Inside an auxiliary switch, a moulded phenolic rotor of 24 diameter turns through about 36°. At certain angles it must connect two sprung fingers that press on it from opposite sides; at others it must part them. Design the conductor that does this.

From the rotor's axis: a steel shaft of 8 passes through the middle and has to stay insulated from the conductor. The fingers are 6.3 wide along the axis and rub on the rotor's surface. Neighbouring conductors are spaced 19 or 26 along the axis and may be set at different angles. The rotor is moulded round them, so they must be held for good. The heaviest duty is a trip coil's 0.84 A at 125 V DC. A breaker has eight, so 4,800 a year.

The current has to get from one side of the rotor to the other without touching the shaft, so it goes round it. The bridge is a ring, 18 outside and 14 inside, with two opposite stubs 4 wide that reach the rotor's surface at 24. The ring leaves 3 all round the 8 mm shaft for phenolic to fill.

The stubs' ends are curved to the rotor's radius, so the fingers pass from phenolic to metal without a step. At 8 long they cover the 6.3 fingers with 0.85 to spare at each side, and at least 11 of phenolic remains between neighbours.

The section is the same all the way through, which is ideal for pressing and sintering in bronze, and 4,800 a year pays for the die. Silver plating keeps the touch good at small currents. The phenolic grips ring and stubs.

The part in CadQuery (millimetres):

```python
"""Switch bridge. Joins the two fingers of a way; its ring stands clear of the shaft."""

import cadquery as cq

ROTOR_D = 24

bridge = cq.Workplane("XY").box(4, ROTOR_D + 1, 8).intersect(
    cq.Workplane("XY").cylinder(8, ROTOR_D / 2)
)

result = (
    bridge
    .union(cq.Workplane("XY").cylinder(8, 18 / 2))
    .cut(cq.Workplane("XY").cylinder(8, 14 / 2))
)
```
